A robot's elbow needs a place for two tool sockets beside its wrist motors. Datum: the middle one of three M5 threads on a pad of the housing, and the pad's face; mm.

- The threads stand in a vertical row at 58 pitch. The pad is 44 wide and 150 high, centred on them.
- Sockets: M20×1.5, with a 30 rim and 12 of thread. They go 36 rearward of the threads, 1 and 49 below the datum.
- A motor 100 square begins 28 rearward. It lies 20 to 120 inward of the pad's face, and its underside is 97 below the datum. Shield it from below over its first 100 at least.
- Another motor's top lies 190 below the datum.
- Forward of the first motor, the housing's underside lies up to 122 below the datum. A canopy's lower edge lies 82 above the datum, over the pad.
- Plugs are pulled by hand, with 100 N.
- Spatter and dust. Forty a year.

A panel for the sockets and a shelf under the motor meet at a right angle, so one folded sheet does both jobs. It is laser-cut from 4 mm S235: thinner sheet would hold too little of the M20×1.5 thread, and 4 mm gives 2.7 turns.

The panel is 176 mm long and 210 mm high. It reaches 154 mm rearward of the screws and so covers 126 mm of the motor's length. Its top ends 2 mm under the canopy. The lower edge is folded inward 130 mm below the datum, between the two motors, and passes 4 mm under the housing. The fold is 132 mm deep over the panel's outside, which takes it 128 mm inward of the pad, past the motor's far side at 120.

Three 5.5 mm holes take the M5 screws. A 100 N pull on one socket, 36 mm from their row, spreads over about 72 mm of the panel's height and bends it with about 20 MPa, where S235 bears 235. The inside radius of 4 mm equals the thickness, which this steel folds without cracking.

CAD program (CadQuery, mm):

```python
"""Socket plate. x points rearward, y up and z outward from the pad's face; the datum lies at (-66, 25, 0)."""

import cadquery as cq

length, width, t, radius = 176, 210, 4, 4
leg = -132  # its leg lies under the wrist motors
half = width / 2

result = (
    cq.Workplane("YZ")
    .polyline([
        (half, 0),
        (half, t),
        (-half, t),
        (-half, t + leg),
        (t - half, t + leg),
        (t - half, 0),
    ])
    .close()
    .extrude(length / 2, both=True)
)
result = result.edges(cq.selectors.NearestToPointSelector((0, t - half, 0))).fillet(radius)
result = result.edges("<Y and >Z").fillet(radius + t)

# screw holes
result = (
    result.faces(">Z").workplane(origin=(-66, 25, t))
    .rarray(1, 58, 1, 3)
    .hole(5.5)
)

# sockets, M20 x 1.5
# Threads are drawn at their major diameter
result = (
    result.faces(">Z").workplane(origin=(-30, 0, t))
    .rarray(1, 2 * 24, 1, 2)
    .hole(20)
)
```
